The open end of a drive cover, 256 mm wide and 243 mm high above its base, needs a closing plate that carries a battery isolator and a charging socket with keyed 22 mm barrels, and a fuse holder with a 16 mm barrel and a flat. With the datum at the plate's outer face, mid-width, on the base, two M6 threads lie 105 mm to each side and 36 mm in front; behind the plate it must also seal a case 150 mm wide and 160 mm high, centred 94 mm up, which has six screw points 77.5 mm either side at 70 mm spacing and cables entering its top 37 mm either side of the middle. The isolator's body is 44 mm square, rain is kept off by a 50 mm roof overhang, the cover must lift off without disturbing the wiring, and five are made a year.

The plate stays on the base when the cover comes off, so it is an angle with its own foot. The foot points outward, where its two screws can be reached. The wall is 252 mm wide and ends 2 mm under the roof, so the cover slides over it.

It doubles as the lid of the sealed case: six 4 mm holes match the case's screw points, and all three devices sit inside that rectangle. Fuse holder and isolator stand one above the other under one cable entry, with the socket under the other. The wiring then runs straight down, and the 44 mm isolator body clears its neighbours.

The 22.5 mm holes have key notches and the fuse hole has a flat, so nothing turns when a knob or cap is twisted. I use 3 mm S235, stiff enough to press a gasket between screws, laser-cut with one fold and galvanised.

CAD program (FreeCAD, mm):

```python
"""Switch panel. It closes the cover's far end, is the lid of the switch case, and stays on the base.

The datum (outer face, mid-width, on the base) is at (570, 1150, 918) here; y points outward and z up."""

import FreeCAD as App
import Part
from FreeCAD import Vector
import math

SIDES = (-1, 1)  # the two sides of the middle
CLEAR = {3: 3.4, 4: 4.5, 5: 5.5, 6: 6.6, 8: 9, 10: 11, 12: 13.5}  # ISO 273 clearance holes
BEND_R = {2: 2, 2.5: 2.5, 3: 3, 4: 4, 6: 8, 10: 12}  # inside bend radius for each sheet thickness
THIN = 2
SHEET = 3
DECK = 908  # height of the base's underside
BASE_X, BASE_Y, BASE_T = (444, 696), (496, 1196), 10
BASE_TOP = DECK + BASE_T
COVER_X = (440, 700)
COVER_TOP = DECK + 255
LID_SCREW_OUT = 2.5
LID_SCREW_PITCH = 70
SWITCH_CASE, SWITCH_CASE_Z, SWITCH_GLANDS = (150, 160, 55), DECK + 104, [(side * 37, -1) for side in SIDES]  # battery, supply
PANEL_Y, PANEL_SCREW_X, PANEL_SCREW_IN, PANEL_PLAY = 1150, 105, 10, 0.5  # the panel is set back, so that the roof shields its knobs
PANEL_MID = sum(COVER_X) / 2
SWITCH_D = 22
HOLDER_D = 16
NOTCH_W, NOTCH_TO, HOLDER_FLAT = 3.2, 13, 7  # the key notch of IEC 60947-5-1, and the flat on the fuse holder
FUSE_AT, ISOLATOR_AT, SOCKET_AT = [(PANEL_MID + SWITCH_GLANDS[k][0], SWITCH_CASE_Z + z) for k, z in ((0, 33), (0, -37), (1, -37))]

CUT_Y, CUT_L = PANEL_Y - SHEET - 1, SHEET + 2  # the wall's cutters stand out 1 mm on each side


def wall_hole(x, z, radius):
    return Part.makeCylinder(radius, CUT_L, Vector(x, CUT_Y, z), Vector(0, 1, 0))


def keyed_hole(x, z):
    """The 22 mm cut-out of IEC 60947-5-1."""
    notch = Part.makeBox(NOTCH_W, CUT_L, NOTCH_TO, Vector(x - NOTCH_W / 2, CUT_Y, z))
    return wall_hole(x, z, (SWITCH_D + PANEL_PLAY) / 2).fuse(notch).removeSplitter()


def d_hole(x, z):
    below_flat = Part.makeBox(2 * HOLDER_D, CUT_L + 2, HOLDER_D + HOLDER_FLAT + PANEL_PLAY / 2,
                              Vector(x - HOLDER_D, CUT_Y - 1, z - HOLDER_D))
    return wall_hole(x, z, (HOLDER_D + PANEL_PLAY) / 2).common(below_flat)


def lid_screws(size):
    return [(x * (size[0] / 2 + LID_SCREW_OUT), y * LID_SCREW_PITCH) for x in SIDES for y in (-1, 0, 1)]


heel, half = PANEL_Y + BEND_R[SHEET], (BASE_X[1] - BASE_X[0]) / 2
inside, outside = BEND_R[SHEET], BEND_R[SHEET] + SHEET
bend_z, top = BASE_TOP + outside, COVER_TOP - 2 * THIN


def at(y, z):
    return Vector(PANEL_MID - half, y, z)


def bend(radius):
    """The quarter circle from the foot up to the wall."""
    mid = radius * math.sqrt(0.5)
    return Part.Arc(at(heel, bend_z - radius), at(heel - mid, bend_z - mid), at(heel - radius, bend_z)).toShape()


# foot, bend and wall in one side profile
profile = Part.Wire([
    Part.LineSegment(at(BASE_Y[1], BASE_TOP), at(heel, BASE_TOP)).toShape(),
    bend(outside),
    Part.LineSegment(at(PANEL_Y - SHEET, bend_z), at(PANEL_Y - SHEET, top)).toShape(),
    Part.LineSegment(at(PANEL_Y - SHEET, top), at(PANEL_Y, top)).toShape(),
    Part.LineSegment(at(PANEL_Y, top), at(PANEL_Y, bend_z)).toShape(),
    bend(inside),
    Part.LineSegment(at(heel, BASE_TOP + SHEET), at(BASE_Y[1], BASE_TOP + SHEET)).toShape(),
    Part.LineSegment(at(BASE_Y[1], BASE_TOP + SHEET), at(BASE_Y[1], BASE_TOP)).toShape(),
])
panel = Part.Face(profile).extrude(Vector(2 * half, 0, 0))

# the wall's two top corners
corners = [e for e in panel.Edges
           if abs(e.CenterOfMass.z - top) < 0.01 and abs(abs(e.CenterOfMass.x - PANEL_MID) - half) < 0.01]
panel = panel.makeFillet(4, corners)

holes = [Part.makeCylinder(CLEAR[6] / 2, SHEET + 2,
                           Vector(PANEL_MID + side * PANEL_SCREW_X, BASE_Y[1] - PANEL_SCREW_IN, BASE_TOP - 1))
         for side in SIDES]
holes += [keyed_hole(x, z) for x, z in (ISOLATOR_AT, SOCKET_AT)]
holes.append(d_hole(*FUSE_AT))
holes += [wall_hole(PANEL_MID + x, SWITCH_CASE_Z + y, 2) for x, y in lid_screws(SWITCH_CASE)]

result = panel.cut(holes).removeSplitter()
Part.show(result)
```
